A toy tank's dart cannon tilts between two of these blocks on a base brick. Datum on the tilt axis: X up, Y along the axis, Z towards the muzzle.

- A sprung tilt pin turns in each block. It needs a 4.9 mm hole along Y, 7.8 mm long, with a 6.2 x 0.8 mm recess at both ends.
- The base brick begins at X = −4.1. An equal hole runs down through it along X, at Y = 0 and Z = 0, to X = −11.9.
- The base's front face is at Z = 3.8, its back at −5.8. A tile lies on the front, with sockets for 4.8 mm studs at X = 0 and X = −8; the lower one is on the base.
- Room along Y: 8 mm.
- Loading the dart pushes 3 N along Z on each block; the tilt pin's friction adds 13 N·mm about Y.
- A child assembles it. 100,000 a year.

The push comes sideways to the base's hole, so a pin moulded onto the block takes it in shear, and no stud is pulled. The weakest place is where a 2.0 mm slot begins in this pin, 5.1 mm below the axis. The moment there is at most 3 × 5.1 + 13 = 28 N·mm, on a section of about 4.4 mm³: 6 MPa, which is low for ABS.

A round pin alone would let the block turn. A hollow stud on the front face goes into the tile's upper socket and stops that. For this the block is 7.6 mm high, with the hole and the pin in its middle, so its face is level with the base's.

The pin splits into two arms with lips 5.5 mm across, which catch in the base's far recess. Bending in by 0.3 mm strains them by 1.5 × 1.4 × 0.3 / 6² = 1.8%. ABS bears that if the joint is parted only now and then. Side cores form the cross hole, and the parting steps up to the pin's axis.

The model, in build123d:

```python
"""Trunnion block. 1 x 1, with a pin at -X that snaps into the base brick and takes the cannon's thrust in shear. Its back lies on z = 0, so the tilt axis is at z = 3.8."""

import math
from functools import cache
from itertools import combinations
from build123d import *

PITCH = 8.0
PLATE = 3.2
BRICK = 3 * PLATE
PLAY = 0.1  # each side of an element stands back from the grid
SOCKET = 4.8  # nominal stud: the room between walls and tubes
CLUTCH = 0.04  # the stud is so much larger; it relies on the 0.02 that brick moulds are held to
STUD_D = SOCKET + CLUTCH
STUD_H = 1.8
STUD_EDGE = 0.2
STUD_BORE = 3.0  # hollow studs of the holed bricks
WALL = (PITCH - SOCKET) / 2 - PLAY
ROOF = 1.1
SOCKET_H = PLATE - ROOF  # so deep the socket has no draft
TUBE_D = PITCH * math.sqrt(2) - SOCKET
TUBE_BORE = 4.6
POST_D = PITCH - SOCKET
DRAFT = 0.6  # degrees
TAPER = math.tan(math.radians(DRAFT))
HOLE_D = 4.9
RECESS_D, RECESS_H = 6.2, 0.8  # counterbore at both ends of a pin hole
HOLE_Z = 5.8  # above a brick's base
SLEEVE_D = 6.8
BEAM_T = PITCH - 2 * PLAY
PIN_D = 4.85
PAD_D, PAD_L = 5.0, 1.2  # a pad on each arm takes up the play
COLLAR_D = 5.8
LIP_D, LIP_W, LIP_RAMP, LIP_LAND, LIP_TIP_D = 5.5, 2.4, 0.15, 0.1, 4.8
PIN_SLOT, PIN_WEB = 2.0, 1.1  # the web reaches so far from the collar's middle
TRUNNION_H = 2 * (BRICK - HOLE_Z)
BASE = (Align.CENTER, Align.CENTER, Align.MIN)


def cells(nx, ny, without=()):
    """The stud places of an element."""
    return [(PITCH * (i - (nx - 1) / 2), PITCH * (j - (ny - 1) / 2)) for i in range(nx) for j in range(ny) if (i, j) not in without]


def footprint(spots):
    with BuildSketch() as plan:
        with Locations(*spots):
            Rectangle(PITCH, PITCH)
        offset(amount=-PLAY, kind=Kind.INTERSECTION)
    return plan.sketch


def inset(plan, by):
    with BuildSketch() as smaller:
        add(plan)
        offset(amount=-by, kind=Kind.INTERSECTION)
    return smaller.sketch


def prism(plan, z0, z1):
    """The plan at z0, drawn to z1 with draft."""
    with BuildPart() as block:
        with BuildSketch(Plane.XY.offset(z0)):
            add(plan)
        extrude(amount=z1 - z0)
        sides = [f for f in block.faces() if abs(f.normal_at().Z) < 0.5]
        draft(sides, Plane.XY.offset(z0), DRAFT if z1 > z0 else -DRAFT)
    return block.part


def turned(*corners):
    """A solid of revolution about Z through corners (diameter, z)."""
    with BuildPart() as solid:
        with BuildSketch(Plane.XZ):
            Polygon(*[(d / 2, z) for d, z in corners], align=None)
        revolve(axis=Axis.Z)
    return solid.part


@cache
def stud():
    return turned((0, 0), (STUD_D, 0), (STUD_D, STUD_H - STUD_EDGE), (STUD_D - 2 * STUD_EDGE, STUD_H), (0, STUD_H))


def column(d, bore, depth, taper=TAPER):
    """A drafted tube or post under the roof; it has its size where a stud's end meets it."""
    foot, lean = d - 2 * taper * (STUD_H - STUD_EDGE), 2 * taper * depth
    return turned((bore, 0), (foot, 0), (foot + lean, depth), (max(bore - lean, 0), depth))


def grips(spots):
    """Where tubes stand, amid four studs, and where posts do, between the two of a single row."""
    half = PITCH / 2
    tubes = [(x + half, y + half) for x, y in spots if {(x + PITCH, y), (x, y + PITCH), (x + PITCH, y + PITCH)} <= set(spots)]
    between = [((a[0] + b[0]) / 2, (a[1] + b[1]) / 2) for a, b in combinations(spots, 2) if math.dist(a, b) == PITCH]
    return tubes, [p for p in between if all(math.dist(p, t) > half for t in tubes)]


def underside(plan, spots, depth):
    """The hollow under an element, in which walls, tubes and posts grip the studs below."""
    tubes, posts = grips(spots)
    inner = inset(plan, WALL)
    with BuildPart() as room:
        extrude(inner, amount=SOCKET_H, dir=(0, 0, 1))
        if depth > SOCKET_H:
            add(prism(inner, SOCKET_H, depth))
        for places, shape in ((tubes, column(TUBE_D, TUBE_BORE, depth)), (posts, column(POST_D, 0, depth))):
            if places:
                with Locations(*places):
                    add(shape, mode=Mode.SUBTRACT)
    return room.part


@cache
def pin_hole(length=BEAM_T, recess=RECESS_D):
    """A pin hole along Z with a counterbore at each end, about its middle."""
    end, land = length / 2, length / 2 - RECESS_H
    half = [(HOLE_D + 2 * TAPER * land, land), (recess, land), (recess + 2 * TAPER * RECESS_H, end), (0, end)]
    return turned(*[(d, -z) for d, z in reversed(half)], (HOLE_D, 0), *half)


def holed_brick(studs, holes, height=BRICK):
    """A brick one stud wide with pin holes across it, each in a sleeve, and hollow studs."""
    spots, hole_z = cells(studs, 1), height - (BRICK - HOLE_Z)
    plan, web = footprint(spots), SLEEVE_D / 2
    with BuildPart() as room:
        add(underside(plan, spots, height - ROOF))
        with BuildSketch(Plane.XZ):
            with Locations(*[(x, hole_z) for x in holes]):
                Circle(SLEEVE_D / 2)
                Polygon((-web, 0), (web, 0), (web + TAPER * height, height), (-web - TAPER * height, height), align=None)
        extrude(amount=PITCH, both=True, mode=Mode.SUBTRACT)
    with BuildPart() as element:
        add(prism(plan, 0, height))
        add(room.part, mode=Mode.SUBTRACT)
        with Locations(*[(x, y, height) for x, y in spots]):
            add(stud())
            Cylinder(STUD_BORE / 2, STUD_H, align=BASE, mode=Mode.SUBTRACT)
        with Locations(*[Location((x, 0, hole_z), (90, 0, 0)) for x in holes]):
            add(pin_hole(), mode=Mode.SUBTRACT)
    return element.part


def pin_end(reach, shank=PIN_D, pad=(PAD_D, LIP_W), lip=(LIP_D, LIP_RAMP), slot=PIN_SLOT, root=PIN_WEB):
    """A shank from z = 0, split into two arms. Each has a pad (diameter, width), and a lip (diameter, back ramp) that catches in a counterbore."""
    (pad_d, pad_w), (lip_d, ramp), tip = pad, lip, reach - PLAY
    ledge = tip - RECESS_H
    foot, crest = ledge - PAD_L - STUD_EDGE, ledge + ramp
    with BuildPart() as pads:
        add(turned((0, foot), (shank, foot), (pad_d, ledge - PAD_L), (pad_d, ledge), (shank, crest), (0, crest)))
        Box(2 * lip_d, pad_w, 2 * reach, mode=Mode.INTERSECT)
    with BuildPart() as lips:
        add(turned((0, ledge), (pad_d, ledge), (lip_d, crest), (lip_d, crest + LIP_LAND), (LIP_TIP_D, tip), (0, tip)))
        Box(2 * lip_d, LIP_W, 2 * reach, mode=Mode.INTERSECT)
    with BuildPart() as end:
        add(turned((0, 0), (shank, 0), (shank, tip - STUD_EDGE), (shank - 2 * STUD_EDGE, tip), (0, tip)))
        add(pads.part)
        add(lips.part)
        with Locations((0, 0, root)):
            Box(slot, 2 * lip_d, reach, align=BASE, mode=Mode.SUBTRACT)
    return end.part


with BuildPart() as block:
    add(holed_brick(1, [0], TRUNNION_H))
    with Locations(Plane(origin=(-PITCH / 2, 0, TRUNNION_H / 2), x_dir=(0, 1, 0), z_dir=(-1, 0, 0))):
        add(pin_end(PITCH))
        Cylinder(COLLAR_D / 2, 2 * RECESS_H)

result = block.part
```
